When the cart runs into something, the knock lands on a steel angle behind the skirt. It has to be led from there up into the frame. Measure from the angle's outer heel, 25 mm above the floor. The angle is 25 x 25 x 3 mm, and its end stops 3 mm short of the inner face of the frame's side tube. That tube is 30 mm square with 3 mm corner radii; it starts 33.5 mm behind the heel, and its underside is 83 mm above it.

Design for 2.9 kN, horizontal, 14.5 mm above the heel; an off-centre hit can put it all on one side. A castor sweeps a 70 mm radius about a point 128.5 mm behind the heel and 48.5 mm inboard of the tube's face. Four per cart, so 600 a year.

The angle's end and the tube's inner face leave a 3 mm slot in one upright plane, so a flat plate joins them with no fold. I cut it from 3 mm S235 by laser and weld it to both.

The plate laps the tube's side over 35 mm and stops 3 mm below its top, where the corner radius begins. From there it slants forward to the angle. Its foot is also 35 mm long, and 24 mm of that lies against the angle's end.

The knock acts 68.5 mm below the tube's underside. There the plate is 49.6 mm wide, with a section modulus of 1230 mm³. The full 2.9 kN on one strut gives 199 N m and about 160 MPa, against a yield of 235 MPa. The slanted rear edge stays clear of the castor's sweep.

The model, in FreeCAD:

```python
"""Bumper strut. Leads a knock from the angle behind the skirt into the frame's side tube.

x points to the cart's rear and y up; the origin is on the floor at the cart's mid-length, so the angle's outer heel lies at (-558.5, 25).
"""

import FreeCAD as App
import Part
from FreeCAD import Vector

LENGTH = 1120
SKIRT = 25
SHEET = 1.5
END = LENGTH / 2
TUBE = 30
TUBE_R = 3
CASTOR_H = 100
CASTOR_PAD_T = 8
FRAME_L = 1050
SILL_Z = CASTOR_H + CASTOR_PAD_T + TUBE / 2
ANGLE = 25
STRUT_T = 3
STRUT_W = 35

toe, tip, low, high = SHEET + 1 - END, -FRAME_L / 2, SILL_Z - TUBE / 2, SILL_Z + TUBE / 2 - TUBE_R
points = [
    (toe, SKIRT),
    (toe + STRUT_W, SKIRT),
    (tip + STRUT_W, low),
    (tip + STRUT_W, high),
    (tip, high),
    (toe, SKIRT + 2 * ANGLE),
]
outline = Part.makePolygon([Vector(x, y, -STRUT_T / 2) for x, y in points + points[:1]])
strut = Part.Face(outline).extrude(Vector(0, 0, STRUT_T))

result = strut
Part.show(result)
```
